The cross beam of a tilting bed is a steel hollow section, 50 x 100 mm with a 3 mm wall. At each end a removable plate, 12 mm thick, holds the guide shafts of a robot leg. The beam's end needs a face to mount that plate on.

From the beam's centre, with the 100 mm side upright:
- three M8 x 25 screws on the upright centreline, at -22, 0 and +22 mm;
- two 10 mm spring pins at (-12, -39) and (+12, +39), reaching 9 mm in.

The plate twists about the beam's axis with up to 0.63 kN m. It must sit square to the shafts although the beam is welded. Eighty a year, two per bed.

Screws in clearance holes would let the plate creep under a reversing twist, so the pins carry it. They are 81.6 mm apart, so each takes 0.63 kN m / 81.6 mm = 7.7 kN. On 10 x 9 mm of S235 that is 86 MPa.

The cap is laser-cut from 12 mm plate, welded over the open tube and then faced by 1 mm, so the seat is true whatever the weld has done. The remaining 11 mm is full of M8 thread. The pin holes are not laser-cut but drilled last, through plate and cap together, with the plate lined up on its shafts and screwed tight; cut before welding, they would shift with the cap. It overlaps the tube by 4 mm all round, 58 x 108 mm in all, which gives the fillet weld a ledge outside the tube and keeps it off the machined face.

The model, in CadQuery:

```python
"""Beam cap, as faced. x runs outward along the beam and z up its 100 mm side; the beam's centre is at y = 315, z = 200, and the seat at x = 580."""

import cadquery as cq

SKIM = 1
BEAM_TUBE, END_PLATE_X = ((290, 340), (150, 250)), (580, 592)
BEAM_END = END_PLATE_X[0] - 12 + SKIM
END_SCREWS = [(315, z) for z in (178, 200, 222)]
END_PINS = [(303, 161), (327, 239)]

MARGIN = 4
(y0, y1), (z0, z1) = BEAM_TUBE

cap = (
    cq.Workplane("YZ", origin=(BEAM_END, (y0 + y1) / 2, (z0 + z1) / 2))
    .rect(y1 - y0 + 2 * MARGIN, z1 - z0 + 2 * MARGIN)
    .extrude(END_PLATE_X[0] - BEAM_END)
    .edges("|X")
    .fillet(2 + MARGIN)
    .faces(">X")
    .workplane(origin=(0, 0, 0))
    .pushPoints(END_SCREWS)
    .hole(8)
    .pushPoints(END_PINS)
    .hole(10)
)

result = cap
```
